Design the output of a micro servo: it takes the last gear reduction, 3:1, and turns the user's horn. Heights are from the underside of its toothed wheel. The driving pinion stands 6.1 mm away and has 10 teeth of module 0.3, 20°, profile shift +0.6, tip 3.88 mm, with full teeth up to 2.8. A ball bearing of 5 mm bore, 2 mm wide, starts at 4.85; its inner ring is 5.8 mm outside, and the case opening above it is 5.2 mm and ends at 7.65. A keyed bush, 3.4 mm across with a flat 1.4 mm from the axis, enters 4 mm from below; the 1.8 mm shaft inside it reaches 5.45. At mid travel the bush's flat faces the driving pinion. Case stops stand 108° either side of the direction pointing away from that pinion, from 4.03 mm radius outward and from 2.85 up, in a 9.88 mm bore. The horn has 21 teeth, 4.9 mm across, and an M2.5 screw. Stall torque is 0.29 N m, in dry outdoor use. Yearly quantity: 100,000.

Wheel, stop lug, spline and keyed socket are all non-round, so I mould them together from 16MnCr5 powder. Turning and tapping in one set-up then keep the journal and thread true to each other. The teeth are case hardened and the part is nickel plated.

A 3:1 mesh at 6.1 mm calls for 30 teeth. The tooth force is 0.29 N m / 4.575 mm = 63 N, spread over a 2.6 mm face.

The journal is 4.97 mm, so it still slides into the 5 mm bearing after hardening and plating. The hub below it is 5.7 mm across and can touch only the inner ring, with 0.15 mm of end play.

The lug is 20° wide and reaches 4.82 mm, which overlaps the stops by 0.8 mm and clears the bore. It meets them at 98° each way. The spline is 3.4 mm long with a chamfered end for the horn. A 2.05 mm core hole runs right through and leaves room for the shaft's tip.

The model, in CadQuery:

```python
"""Output gear. Wheel, hub with the stop lug, bearing journal and spline; z = 0 is the wheel's underside."""

import cadquery as cq
from math import acos, asin, cos, hypot, pi, radians, sin, sqrt, tan


class Gear:
    def __init__(self, module, teeth, shift, tip_d, root_d, width, pressure_angle=20):
        self.module, self.teeth, self.shift = module, teeth, shift
        self.tip_d, self.root_d, self.width = tip_d, root_d, width
        self.pressure_angle = pressure_angle


LEAD_IN, SMALL_LEAD_IN = 0.3, 0.2
FIRST_WHEEL = Gear(0.2, 18, -0.28, 3.96, 3.02, 0.6)
BOTTOM_WHEEL = Gear(0.2, 45, -0.29, 9.36, 8.42, 0.7)
CENTRE_WHEEL = Gear(0.25, 38, -0.75, 9.7, 8.56, 0.9)
TOP_WHEEL = Gear(0.3, 30, -0.25, 9.56, 8.16, 1.3)
OUTPUT_WHEEL = Gear(0.3, 30, -0.25, 9.56, 8.16, 2.6)
BACKLASH, ROOT_FILLET = 0.012, 0.3  # off each gear's teeth; in modules
FIRST_Z = 16.25
WHEEL_SPACING = 0.35
END_PLAY = 0.15  # of each stack of gears, and of each pin
GATE_R, GATE_DIMPLE_D, GATE_DIMPLE_DEPTH = 3, 1.3, 0.1  # the large wheels' gates are sunk, so that their scars clear the wheel below
BREAK = 0.1  # chamfer on small steel edges
SPLINE = Gear(0.22, 21, 0, 4.9, 4.3, 3.4, 45)
SPLINE_TOP, SPLINE_CHAMFER = 32.4, 0.3
HORN_THREAD_D = 2.5
HORN_THREAD_L = 4
HORN_CORE_D = 2.05
BEARING_Z = 26
JOURNAL_D, JOURNAL_L, NECK_D, HUB_D = 4.97, 2.25, 4.91, 5.7  # the journal slides in the bearing, also once hardened and plated
LUG_REACH = 4.82
LUG_ANGLE = 20
COUPLING_D = 3.4
COUPLING_FLAT = 1.4
COUPLING_L = 4
BOTTOM_Z = FIRST_Z + FIRST_WHEEL.width + WHEEL_SPACING
CENTRE_Z = BOTTOM_Z + BOTTOM_WHEEL.width + WHEEL_SPACING
TOP_Z = CENTRE_Z + CENTRE_WHEEL.width + WHEEL_SPACING
OUTPUT_Z = TOP_Z + TOP_WHEEL.width + WHEEL_SPACING
HUB_H = BEARING_Z - END_PLAY - OUTPUT_Z


def level(z):
    return cq.Workplane("XY", origin=(0, 0, z))


def turned(points):
    """A solid of revolution about z, from its (r, z) profile."""
    return cq.Workplane("XZ").polyline(points).close().revolve(360, (0, 0), (0, 1))


def d_outline(d, flat):
    """A round with one flat, on +x."""
    half_flat = sqrt((d / 2) ** 2 - flat ** 2)
    return level(0).moveTo(flat, half_flat).threePointArc((-d / 2, 0), (flat, -half_flat)).close()


def spot(r, angle):
    return (r * cos(angle), r * sin(angle))


def sector(z, r, middle, angle):
    """A slice of a disc, about the direction middle."""
    start, end = radians(middle - angle / 2), radians(middle + angle / 2)
    return level(z).lineTo(*spot(r, start)).threePointArc(spot(r, radians(middle)), spot(r, end)).close()


def tooth_outline(z, gear, root_fillet=ROOT_FILLET):
    """Involute teeth with rounded roots, the first one on +x. Under the base circle the flanks are radial."""
    alpha, pitch = radians(gear.pressure_angle), 2 * pi / gear.teeth
    base, root, tip = gear.module * gear.teeth / 2 * cos(alpha), gear.root_d / 2, gear.tip_d / 2
    thickness = gear.module * (pi / 2 + 2 * gear.shift * tan(alpha)) - BACKLASH

    def half(r):
        roll = acos(min(base / r, 1))
        return thickness / (gear.module * gear.teeth) + tan(alpha) - alpha - tan(roll) + roll

    # The fillet meets the flank at the radius foot, and the root circle at the angle toe.
    blend = root_fillet * gear.module
    centre = root + blend
    if centre > hypot(base, blend):
        foot, toe = hypot(base, sqrt(centre ** 2 - base ** 2) - blend), half(centre) + blend / base
    else:
        foot, toe = sqrt(centre ** 2 - blend ** 2), half(base) + asin(blend / centre)
    start = max(foot, base)
    radii = [start + (tip - start) * t for t in (0, 0.15, 0.4, 0.7, 1)]
    outline = level(z).moveTo(*spot(root, -toe))
    for a in (k * pitch for k in range(gear.teeth)):
        if blend:
            outline = outline.radiusArc(spot(foot, a - half(foot)), blend)
        if start > foot:
            outline = outline.lineTo(*spot(start, a - half(start)))
        outline = (
            outline.spline([spot(r, a - half(r)) for r in radii])
            .threePointArc(spot(tip, a), spot(tip, a + half(tip)))
            .spline([spot(r, a + half(r)) for r in reversed(radii)])
        )
        if start > foot:
            outline = outline.lineTo(*spot(foot, a + half(foot)))
        if blend:
            outline = outline.radiusArc(spot(root, a + toe), blend)
        outline = outline.threePointArc(spot(root, a + pitch / 2), spot(root, a + pitch - toe))
    return outline.close()


shoulder, top = HUB_H, SPLINE_TOP - OUTPUT_Z
spline_z, spline_end_r = top - SPLINE.width, SPLINE.tip_d / 2 - SPLINE_CHAMFER

spline = (
    tooth_outline(spline_z, SPLINE, root_fillet=0)
    .extrude(SPLINE.width)
    # lead-in for the horn
    .intersect(turned([(0, spline_z), (spline_end_r + SPLINE.width, spline_z), (spline_end_r, top), (0, top)]))
)
shaft = turned([
    (0, 0), (HUB_D / 2, 0), (HUB_D / 2, shoulder), (JOURNAL_D / 2, shoulder), (JOURNAL_D / 2, shoulder + JOURNAL_L),
    (NECK_D / 2, shoulder + JOURNAL_L + LEAD_IN), (NECK_D / 2, spline_z), (0, spline_z),
])
wheel = tooth_outline(0, OUTPUT_WHEEL).extrude(OUTPUT_WHEEL.width)
# stop lug
lug = sector(OUTPUT_WHEEL.width, LUG_REACH, 180, LUG_ANGLE).extrude(shoulder - BREAK - OUTPUT_WHEEL.width)

horn_core = level(0).circle(HORN_CORE_D / 2).extrude(top)
horn_thread = turned([
    (0, top), (HORN_THREAD_D / 2 + SMALL_LEAD_IN, top), (HORN_THREAD_D / 2, top - SMALL_LEAD_IN),
    (HORN_THREAD_D / 2, top - HORN_THREAD_L), (0, top - HORN_THREAD_L),
])
# cored socket for the coupling
coupling = d_outline(COUPLING_D, COUPLING_FLAT).extrude(COUPLING_L)
coupling_lead_in = cq.Solid.makeCone(
    COUPLING_D / 2 + LEAD_IN, COUPLING_FLAT - BREAK, COUPLING_D / 2 + LEAD_IN - COUPLING_FLAT + BREAK
)
gate_dimple = cq.Solid.makeCone(
    GATE_DIMPLE_D / 2, GATE_DIMPLE_D / 2 - GATE_DIMPLE_DEPTH, GATE_DIMPLE_DEPTH, pnt=cq.Vector(GATE_R, 0, 0)
)

result = (
    spline.union(shaft)
    .union(wheel)
    .union(lug)
    .cut(horn_core)
    .cut(horn_thread)
    .cut(coupling)
    .cut(coupling_lead_in)
    .cut(gate_dimple)
)
```
